This plate carries a delivery robot's upper cabin, with 10 kg in it, and roofs the door drives below. 3,000 a year. Positions are (right, ahead) of the drive axle's middle; heights are from the top face.

- Uprights: (±204, 63) and (±204, -110), two M4 each, 19 apart lengthwise.
- Spacers below, M5: (±204, 30), (±204, -78), (±120, -192), (0, -56).
- Door motors below: shafts at (±204, 98) in 12 mm bushes; M3 screws 25 inboard and 8 outboard, 9 either way. Each has a 10 mm boss, 0.8 high, round its shaft, and 1 mm free beneath it. They must come out sideways.
- Locks below: 6 mm bolts at (±156, 167), M3 screws 20 apart, turned 15°.
- Links sweep 1.1 mm above the plate, on M4 pivots at (±168, 82), to M4 stops at (±115, 98). Sensors below: M3 at (±160, 13) and (±108, 75).
- Back panel: front face at -214.5, M4 at ±100, 16 up.
- Waist band: a moulding right under the front edge; the scar of its sprue, at (0, 215), needs a 7 mm hole.
- Board access: 150 x 124 at (0, -136); lid screws M3, 168 x 90.

The covers surround it.

Nearly all of this is holes in one flat face, so I laser cut it from 3 mm 5052 sheet, which also folds without cracking. The outline follows the covers' inside with 2.5 mm to spare.

The links pass only 1.1 mm above, so no screw head may stand up there. The screws of motors and locks are countersunk from above, and pivots and stops screw into standoffs pressed in flush.

From each motor's 12.1 mm bush seat a slot 6.6 mm wide runs out to the plate's edge. With its bush lifted out, a motor drops 0.8 mm, which frees its boss from the seat, and slides away sideways with its shaft, and the cabin's frame stays up.

At the back the sheet turns up into a flange 250 mm wide and 28 mm high from the underside. The back panel screws to it, and it stiffens the edge behind the access window. The seven spacers and four uprights hold the rest, so 3 mm needs no ribs.

The model, in FreeCAD:

```python
"""Waist lid. Its underside lies on z = 0, so the brief's heights start at z = 3.
The heights in SKIN_ROWS, SLOT_Z, FLOOR_Z, WAIST_Z and LEVEL_Z count from the robot's floor instead."""

import math
import FreeCAD as App
import Part
from FreeCAD import Vector

WALL = 3  # moulded covers
CROWNS = (2000, 700, 620)  # plan radii of the sides, the back and the front
SKIN_ROWS = [  # back (y, z), front (y, z), half width, corner radius at the back, at the front
    ((-267, 30), (267, 30), 219, 92, 98),
    ((-271, 150), (272, 150), 227, 96, 104),
    ((-270, 255), (269, 255), 229, 97, 106),
    ((-266, 420), (257, 420), 229.5, 97, 106),
    ((-260, 575), (244, 575), 229, 96, 106),
    ((-253, 720), (230, 720), 227, 95, 106),
    ((-248, 810), (220, 810), 225, 94, 105),
    ((-243, 872), (212, 860), 222, 94, 104),
    ((-208, 950), (204, 890), 213, 96, 100),
    ((-153, 1025), (195, 915), 200, 97, 94),
    ((-137, 1054), (182, 944), 195, 94, 88),
    ((-116, 1074), (166, 968), 190, 90, 82),
    ((-78, 1080), (142, 982), 183, 80, 74),
]
SLOT_Z = (217, 254)
PLATE_T, THIN_T = 3, 2
FLOOR_Z = SLOT_Z[1]
WAIST_Z = (574, 600)  # the room between the two waist plates
LEVEL_Z = (FLOOR_Z + PLATE_T, WAIST_Z[1] + PLATE_T)  # the faces that the liners stand on
UPRIGHT_X = 204
UPRIGHT_Y = (63, -110)
PORT_PITCH = 19
PANEL_Y = -216.5  # back face of the back panel
SERVICE_WINDOW, SERVICE_Y = (150, 124), (0, -136)  # under the liners, over computer and boards
SHAFT_AT = (UPRIGHT_X, 98)
PIVOT_AT = (168, 82)
TAIL_L, TAIL_ANGLE = 60, 262.6  # the follower's tail carries the magnet for the end sensors
DRIVE_BUSH_SEAT = 12.1
LOCK_AT = (156, 167)
LOCK_PITCH = 20
BOLT_HOLE = 6.3
LOCK_TURN = 15
MOTOR_SHAFT = 6
FOLLOWER_SWING = 84.4
DOOR_STOP_R = 55
DOOR_STOP_ANGLE = 163.5
MOTOR_HOLES = [(x, y) for x in (-25, 8) for y in (-9, 9)]
CLEAR = {3: 3.4, 3.5: 3.9, 4: 4.5, 5: 5.5, 6: 6.6}
SINK = {3: 6.8, 3.5: 7}
STANDOFF_D = {3: 4.2, 4: 7.1}
SIDES = (1, -1)


def both_sides(*points):
    return [(side * p[0], *p[1:]) for p in points for side in SIDES]


def grid(across, along, at=(0, 0)):
    return [(at[0] + i * across / 2, at[1] + j * along / 2) for j in SIDES for i in SIDES]


WAIST_SPACERS = [*both_sides((UPRIGHT_X, 30), (UPRIGHT_X, -78), (120, -192)), (0, -56)]
PANEL_SCREW_AT = (100, 16)  # x, height over a level plate
WAIST_BAND_SPRUE = (0, 215)  # its scar lies in a hole of the lid
PORTS = both_sides(*[(UPRIGHT_X, y + way * PORT_PITCH / 2) for y in UPRIGHT_Y for way in SIDES])
LID_SCREWS = grid(168, 90, (0, SERVICE_Y[1]))


def turned(v, angle):
    return App.Rotation(Vector(0, 0, 1), angle).multVec(v)


def cushion(half, length, r_back, r_front, crowns=CROWNS):
    """The robot's plan: four crowned sides and four corners, all tangent."""
    side, corners = Vector(half - crowns[0], 0, 0), []
    flip = lambda p: Vector(-p.x, p.y, 0)
    for way, crown, r in ((-1, crowns[1], r_back), (1, crowns[2], r_front)):
        end = Vector(0, way * (length / 2 - crown), 0)
        a, b, d = crowns[0] - r, crown - r, (end - side).Length
        angle = way * math.degrees(math.acos((a * a + d * d - b * b) / (2 * a * d)))
        centre = side + turned((end - side).normalize(), angle) * a
        u, v = (centre - side).normalize(), (centre - end).normalize()
        corners.append([centre + u * r, centre + (u + v).normalize() * r, centre + v * r])
    back, front = corners
    arcs = [
        (back[0], Vector(half, 0, 0), front[0]),
        front,
        (front[2], Vector(0, length / 2, 0), flip(front[2])),
        [flip(p) for p in reversed(front)],
        (flip(front[0]), Vector(-half, 0, 0), flip(back[0])),
        [flip(p) for p in back],
        (flip(back[2]), Vector(0, -length / 2, 0), back[2]),
        back[::-1],
    ]
    return Part.Face(Part.Wire([Part.Arc(*points).toShape() for points in arcs]))


def plan(z, inset):
    """The skin's outline at a height under the shoulder, so far inside."""
    low, high = next(pair for pair in zip(SKIN_ROWS, SKIN_ROWS[1:]) if pair[1][0][1] >= z)
    share = (z - low[0][1]) / (high[0][1] - low[0][1])
    back, front, half, r_back, r_front = (
        round(a + (b - a) * share, 1)
        for a, b in zip((low[0][0], low[1][0], *low[2:]), (high[0][0], high[1][0], *high[2:]))
    )
    face = cushion(half - inset, front - back - 2 * inset, r_back - inset, r_front - inset)
    return face.translated(Vector(0, (back + front) / 2, 0))


BEND_R = {2: 2, 3: 4, 4: 5}  # inside radius by thickness


def bent_flange(y, height, foot, half, t):
    """A bent sheet with its outer face at y, and its foot on z = 0."""
    r = BEND_R[t]
    bend = r + t
    at = lambda along, up: Vector(-half, y + along, up)
    near, far = (bend - radius * math.sqrt(0.5) for radius in (bend, r))
    edges = [
        Part.LineSegment(at(0, height), at(0, bend)),
        Part.Arc(at(0, bend), at(near, near), at(bend, 0)),
        Part.LineSegment(at(bend, 0), at(foot, 0)),
        Part.LineSegment(at(foot, 0), at(foot, t)),
        Part.LineSegment(at(foot, t), at(bend, t)),
        Part.Arc(at(bend, t), at(far, far), at(t, bend)),
        Part.LineSegment(at(t, bend), at(t, height)),
        Part.LineSegment(at(t, height), at(0, height)),
    ]
    return Part.Face(Part.Wire([e.toShape() for e in edges])).extrude(Vector(2 * half, 0, 0))


def holes(*patterns):
    """Round holes, as (diameter, centres)."""
    return [Part.makeCylinder(d / 2, PLATE_T, Vector(x, y, 0)) for d, centres in patterns for x, y in centres]


def countersink(d, x, y):
    """For a countersunk head, down from the plate's top."""
    depth = (SINK[d] - CLEAR[d]) / 2
    return Part.makeCone(CLEAR[d] / 2, SINK[d] / 2, depth, Vector(x, y, PLATE_T - depth))


def level_plate(z):
    """A plate that fills the skin at z, with the uprights' holes, and a flange for the back panel."""
    back = PANEL_Y + THIN_T
    plate = plan(z, WALL + 2.5).extrude(Vector(0, 0, PLATE_T))
    plate = plate.common(Part.makeBox(600, 320 - (back + 9), PLATE_T, Vector(-300, back + 9, 0)))
    plate = plate.fuse(bent_flange(back, 28, 20, 125, PLATE_T)).removeSplitter()
    panel_holes = [
        Part.makeCylinder(CLEAR[4] / 2, PLATE_T, Vector(x, back, up), Vector(0, 1, 0))
        for x, up in both_sides((PANEL_SCREW_AT[0], PLATE_T + PANEL_SCREW_AT[1]))
    ]
    return plate.cut(holes((CLEAR[4], PORTS)) + panel_holes)


def service_window():
    width, height = SERVICE_WINDOW
    window = Part.makeBox(width, height, PLATE_T, Vector(-width / 2, SERVICE_Y[1] - height / 2, 0))
    window = window.makeFillet(10, [e for e in window.Edges if e.BoundBox.ZLength > PLATE_T / 2])
    return [window, *holes((3, LID_SCREWS))]


def about_pivot(radius, angle):
    p = Vector(*PIVOT_AT, 0) + turned(Vector(radius, 0, 0), angle)
    return p.x, p.y


DOOR_STOP_AT = about_pivot(DOOR_STOP_R, DOOR_STOP_ANGLE)
END_SENSORS = [tuple(round(v) for v in about_pivot(TAIL_L, TAIL_ANGLE - turn)) for turn in (0, FOLLOWER_SWING)]  # shut, open
END_SENSOR_SCREWS = [(x, y - 9) for x, y in END_SENSORS]
MOTOR_SCREWS = [(SHAFT_AT[0] + x, SHAFT_AT[1] + y) for x, y in MOTOR_HOLES]
LOCK_HOLES = both_sides((LOCK_PITCH / 2, 0))
LOCK_SCREWS = [tuple(Vector(*LOCK_AT, 0) + turned(Vector(*hole, 0), LOCK_TURN))[:2] for hole in LOCK_HOLES]


def drive_holes():
    """A slot to the edge lets each motor out sideways."""
    right = holes(
        (DRIVE_BUSH_SEAT, [SHAFT_AT]),
        (BOLT_HOLE, [LOCK_AT]),
        (CLEAR[3], [*MOTOR_SCREWS, *LOCK_SCREWS]),
        (STANDOFF_D[4], [PIVOT_AT, DOOR_STOP_AT]),
        (3, END_SENSOR_SCREWS),
    )
    slot = CLEAR[MOTOR_SHAFT]
    right.append(Part.makeBox(30, slot, PLATE_T, Vector(SHAFT_AT[0], SHAFT_AT[1] - slot / 2, 0)))
    return right + [hole.mirror(Vector(0, 0, 0), Vector(1, 0, 0)) for hole in right]


plate = level_plate(LEVEL_Z[1])
plate = plate.cut(holes((CLEAR[5], WAIST_SPACERS), (7, [WAIST_BAND_SPRUE])) + service_window())
plate = plate.cut(drive_holes())
plate = plate.cut([countersink(3, x, y) for x, y in both_sides(*MOTOR_SCREWS, *LOCK_SCREWS)])

result = plate
Part.show(result)
```
